Two arms hold a small figure's head above a toy's lift, one on each side. Each is fixed to a swinging link by a cross-piece. Coordinates are in the arm's plane, from the link's lower pivot, with x along the link and y toward the front of the box.

- Cross-piece: a glued tenon of 6 × 10 mm, centred at (−8.1, −7.6), its 6 mm side turned 38° from x toward +y.
- Head's lug: a 3 mm push rivet at (45.5, −2.7), through the arm, a 3 mm ring and the 3 mm lug.
- Tilt: a glued 3 mm dowel at (37.3, −6.2) fixes the lug's angle.
- Load: 10 N on the head, in the arm's plane, up to 21 mm beyond the rivet.
- The rivet grips 9 mm in all.

The toy stands in dry rooms, and 200 arms are needed each year.

A 9 mm grip shared with a ring and a lug of 3 mm each leaves 3 mm for the arm, so it is laser-cut from 3 mm plywood.

The tenon and the dowel lie 7.6 and 6.2 mm behind the link's line. A straight shank 14 mm wide, centred 6 mm behind it, takes in both. From x = 34 mm the arm bends 16° forward for its last 12 mm, to bring its round end to the rivet.

The tenon's mortise is 6.1 × 10.1 mm, in a rounded pad that keeps 3 mm of wood round it. The rivet's hole is 3.2 mm and the dowel's 3.1 mm, a closer fit because the dowel sets the head's angle. Nearly 6 mm of wood separates them.

The shank is most stressed where it leaves the pad: 10 N at up to 67 mm gives 670 / 98 = 6.8 MPa. A 3.2 mm hole at x = 21 mm stays unused.

The model, in CadQuery:

```python
"""Head arm. Runs beside the link (the front bar) from the cross-piece (the bridge), and its cranked end carries the head."""

from math import cos, radians, sin, sqrt
import cadquery as cq

PLY = 3  # set to the measured sheet for each batch: notches, tenons and layers follow it
FIT = 0.1  # glue room of a finger or tab in its notch
PLAY = 0.2  # of the rivet in its hole
PIN = 3
BORE = PIN + PLAY
RIM = 3  # wood round a mortise
BAR_WIDE = 14
HOLE_PITCH = 15
HALF_BAR = 2 * HOLE_PITCH
FOOT_Y, FOOT_Z = 21, 11
SPAN = 27
BRIDGE_TURN, BRIDGE_OUT, BRIDGE_ASIDE = 218, 11, 1  # its place about the front bar's lower hole
BRIDGE_THICK = 2 * PLY  # glued face to face
BRIDGE_TENON = 10
ARM_BACK, ARM_HEEL = 6, 5  # the arm lies behind the front bar's line, and starts below its lower hole
ARM_SHANK, ARM_SPARE_HOLE, ARM_CRANK, ARM_BEND = 34, 21, 12, 16  # x of the elbow and of the spare hole, the way from elbow to rivet, and the bend in degrees; they keep the paws under the figure's head 4.3 mm behind the box's front wall, of which all pivots' play takes 3.1 at most
LUG_PIN_AT = 9
HEAD_TILT = 40
X = cq.Vector(1, 0, 0)


def meet(a, reach_a, b, reach_b):
    """The pivot where two links from a and b meet, to the left of the way from a to b."""
    way, gap = (b - a).normalized(), (b - a).Length
    along = (reach_a**2 - reach_b**2 + gap**2) / (2 * gap)
    return a + way * along + X.cross(way) * sqrt(reach_a**2 - along**2)


FOOT = cq.Vector(0, FOOT_Y, FOOT_Z)
KNOB = FOOT + cq.Vector(0, SPAN, 0)
LOW_CROSS = meet(FOOT, HALF_BAR, KNOB, HALF_BAR)
UP_BACK, UP_FRONT = LOW_CROSS - FOOT, LOW_CROSS - KNOB
MID_REAR = LOW_CROSS + UP_BACK
GAZE = cq.Vector(0, -cos(radians(HEAD_TILT)), sin(radians(HEAD_TILT)))
ARM_PLANE = cq.Plane(MID_REAR, UP_FRONT, X)
ARM_ELBOW = cq.Vector(ARM_SHANK, -ARM_BACK, 0)
ARM_TIP = ARM_ELBOW + cq.Vector(ARM_CRANK * cos(radians(ARM_BEND)), ARM_CRANK * sin(radians(ARM_BEND)), 0)
ARM_EYE = ARM_PLANE.toWorldCoords(ARM_TIP)
LUG_PIN = ARM_EYE - GAZE * LUG_PIN_AT
LUG_HOLE = ARM_PLANE.toLocalCoords(LUG_PIN)
BRIDGE = cq.Workplane("XY").transformed(rotate=(0, 0, BRIDGE_TURN)).center(BRIDGE_OUT, BRIDGE_ASIDE)

shank = (
    cq.Workplane("XY")
    .center((ARM_SHANK - ARM_HEEL) / 2, -ARM_BACK)
    .slot2D(ARM_SHANK + ARM_HEEL + BAR_WIDE, BAR_WIDE)
    .extrude(PLY)
)
crank = (
    cq.Workplane("XY")
    .pushPoints([(ARM_ELBOW + ARM_TIP) * 0.5])
    .slot2D(ARM_CRANK + BAR_WIDE, BAR_WIDE, ARM_BEND)
    .extrude(PLY)
)
rim = (
    BRIDGE.rect(BRIDGE_THICK + 2 * RIM, BRIDGE_TENON + 2 * RIM)
    .extrude(PLY)
    .edges("|Z")
    .fillet(RIM)
)
mortise = BRIDGE.rect(BRIDGE_THICK + FIT, BRIDGE_TENON + FIT).extrude(PLY)
rivet_holes = (
    cq.Workplane("XY")
    .pushPoints([(ARM_SPARE_HOLE, -ARM_BACK), (ARM_TIP.x, ARM_TIP.y)])
    .circle(BORE / 2)
    .extrude(PLY)
)
lug_hole = (
    cq.Workplane("XY")
    .center(LUG_HOLE.x, LUG_HOLE.y)
    .circle((PIN + FIT) / 2)
    .extrude(PLY)
)

result = shank.union(crank).union(rim).cut(mortise).cut(rivet_holes).cut(lug_hole)
```
